The tailplane of an unmanned aircraft is bolted sideways to a hollow fin at each end. The bolts would crush the fin unless something solid fills it there.

- Fin skins: inner faces parallel, 28.4 mm apart, from 90 mm ahead of the rudder's hinge line backwards; in the 3 mm ahead of that they close in by only 0.01 mm.
- Rear post: its front face 13 mm ahead of the hinge line.
- Bolts: two M6 across the fin, 82 and 32 mm ahead, at one height; 18 mm washers outside.
- Tailplane load: about 200 N up or down.
- Between the bolts, 58 mm ahead and at their height, a 13.8 mm connector reaches 7 mm into the fin from one side. Its 3 mm lead comes from below.
- A servo rib lies 66 mm below the bolts, and its servo stands up to 41 mm below them; above, 60 mm are free.
- Two per aircraft, 60 a year, one pattern for both fins.

Clamping needs crushing strength across the fin, so I choose beech, a hard wood that also glues well to the skins. The block is sawn to 28.2 × 30 × 79.9 mm. That leaves 0.1 mm at each skin for glue, and it reaches back to within 0.1 mm of the rear post, so it can be pushed against the post to find its place.

The bolts pass through 6.6 mm holes, drilled in a jig to keep their 50 mm spacing. The front one keeps 7.7 mm of wood to the end of the block.

Between the bolts, 24 mm behind the front one, a 15 mm cross hole takes the connector and meets an 18 mm hole that runs upright through the whole block for the lead. The upright hole leaves more than 11 mm of wood to either bolt. With both holes running right through, the same block fits the left and right fin.

The part in FreeCAD (millimetres):

```python
"""Fin block: x across the fin from its middle, y aft from the block's front end, which is 93 mm ahead of the hinge line, z up from the bolts' height.

TAIL_HINGE and the other places along the aircraft count aft from its nose; only TAIL_LOOM_Y counts from the tailplane's leading edge, which is at TAIL_Y.
"""

import FreeCAD as App
import Part
from FreeCAD import Vector

X = Vector(1, 0, 0)
Z = Vector(0, 0, 1)
SEAM = 1
SKIN = 1.8
TAIL_HINGE, FIN_FLAT, FIN_HALF = 2590, 2500, 16
TAIL_Y = 2410
TAIL_LOOM_Y = 122
TAIL_BOLT_Y, FIN_LOOM_Y = (2508, 2558), TAIL_Y + TAIL_LOOM_Y
POST = 12


def bar(w, h, length, holes):
    """A length of bar along y."""
    return Part.makeBox(w, length, h, Vector(-w / 2, 0, -h / 2)).cut(holes)


FIN_BLOCK_Y = FIN_FLAT - 3
FIN_BLOCK = (2 * (FIN_HALF - SKIN - 0.1), 30, TAIL_HINGE - SEAM - POST - 0.1 - FIN_BLOCK_Y)
FIN_BLOCK_HOLES = [*[Part.makeCylinder(d / 2, FIN_BLOCK[0], Vector(FIN_BLOCK[0] / 2, y - FIN_BLOCK_Y, 0), -X)
                     for y, d in ((TAIL_BOLT_Y[0], 6.6), (TAIL_BOLT_Y[1], 6.6), (FIN_LOOM_Y, 15))],
                   Part.makeCylinder(18 / 2, 30, Vector(0, FIN_LOOM_Y - FIN_BLOCK_Y, -15), Z)]

result = bar(*FIN_BLOCK, FIN_BLOCK_HOLES)
Part.show(result)
```
